- Carries the wrist gear, its output housing and its motor at the end of a robot arm, and closes the grease room. Welded into a cup bored 155 mm wide and 34 mm deep.
- Heights count from the disc's underside.
- Gear ring from below: 110 mm across, from 7 to 21 mm up, twelve M5 screws on a 100 mm circle. A thin toothed cup about 82 mm across turns inside it, level with its top.
- Housing from below: spigot 120 x 6.5 mm with O-ring, eight M6 on 137 mm.
- Motor adapter on top: spigot 80 x 8 mm with O-ring, four M6 on 122 mm.
- Gear ring and housing must run true within 0.02 mm.
- Crash load: 1.6 kN m of tilt through the housing.
- 60 a year.

Welding pulls a disc out of true by far more than 0.02 mm. So this one is turned from S235 with 3 mm of stock on its gear seats, welded in, and finished with the arm clamped on a boring mill. All round seats are then cut in one set-up.

It is 154.8 mm across, for a 0.2 mm welding gap, and 34 mm thick to fill its seat. From below it steps from 120 to 110 mm, then to an 80 mm bore. Between them an 86 mm relief, 1.5 mm deep, keeps the turning toothed cup off the face above it.

The 120 and 80 mm mouths have 30° lead-ins so that the O-rings aren't cut. All screw holes are blind, which keeps the grease in. The tilt puts about 4 x 1,600 / (8 x 0.137) = 5.8 kN on the worst M6, which grips 8 mm of thread.

The part in CadQuery (millimetres):

```python
"""Wrist floor. The circular spline and the housing seat in it from below."""

import math
import cadquery as cq


def ring_of(circle, count, start=0):
    return [(circle / 2 * math.cos(a), circle / 2 * math.sin(a)) for a in (math.radians(start + 360 * k / count) for k in range(count))]


PITCH = {3: 0.5, 4: 0.7, 5: 0.8, 6: 1, 8: 1.25, 10: 1.5, 12: 1.75, 16: 2, 20: 2.5}
LEAD_IN = 0.5  # chamfer on spigots and seats
SEAL_LEAD, SEAL_ANGLE = 2, 30  # lead-in of a bore that an O-ring enters
WELD_GAP = 0.2  # a disc is so much under the seat that it is welded into
WELD_SHOULDER = 1.5
WRIST_D = 168
WRIST_WALL = 8
WRIST_FLOOR_T, WRIST_FLOOR_BORE, WRIST_RELIEF, WRIST_SEAT = 34, 80, (86, 1.5), WRIST_D - 2 * (WRIST_WALL - WELD_SHOULDER)
WRIST_ADAPTER_SCREWS = ring_of(122, 4)
WAVE_OD = 110
WAVE_W = 14
WAVE_Z = 7
WAVE_SCREWS = ring_of(100, 12)
HOUSING_SCREWS = ring_of(137, 8, 22.5)
HOUSING_SPIGOT = (120, 6.5)


def drilled(points, z, d, depth, way):
    return cq.Workplane("XY", origin=(0, 0, z)).pushPoints(points).circle(d / 2).extrude(way * depth)


def tapped(body, points, z, m, depth, way):
    """A blind thread, drilled three pitches deeper."""
    return body.cut(drilled(points, z, m, depth, way)).cut(drilled(points, z, m - PITCH[m], depth + 3 * PITCH[m], way))


def seal_mouth(r, z, inward):
    """The two corners of an O-ring's lead-in to a bore: on the face at z, and in the bore."""
    return (r + SEAL_LEAD * math.tan(math.radians(SEAL_ANGLE)), z), (r, z + inward * SEAL_LEAD)


r, t, deep, relief = (WRIST_SEAT - WELD_GAP) / 2, WRIST_FLOOR_T, WAVE_Z + WAVE_W, WRIST_RELIEF[0] / 2
mouth, seat, bore, over = HOUSING_SPIGOT[0] / 2, WAVE_OD / 2, WRIST_FLOOR_BORE / 2, deep + WRIST_RELIEF[1]
floor = (
    cq.Workplane("XZ")
    .polyline([
        (seat, WAVE_Z + LEAD_IN), (seat + LEAD_IN, WAVE_Z), (mouth, WAVE_Z), *seal_mouth(mouth, 0, 1)[::-1],
        (r, 0), (r, t), *seal_mouth(bore, t, -1), (bore, over),
        (relief, over), (relief, deep), (seat, deep),
    ])
    .close()
    .revolve(360, (0, 0, 0), (0, 1, 0))
)
floor = tapped(floor, WAVE_SCREWS, WAVE_Z + WAVE_W, 5, 7.5, 1)
floor = tapped(floor, WRIST_ADAPTER_SCREWS, WRIST_FLOOR_T, 6, 13, -1)
floor = tapped(floor, HOUSING_SCREWS, 0, 6, 11, 1)

result = floor
```
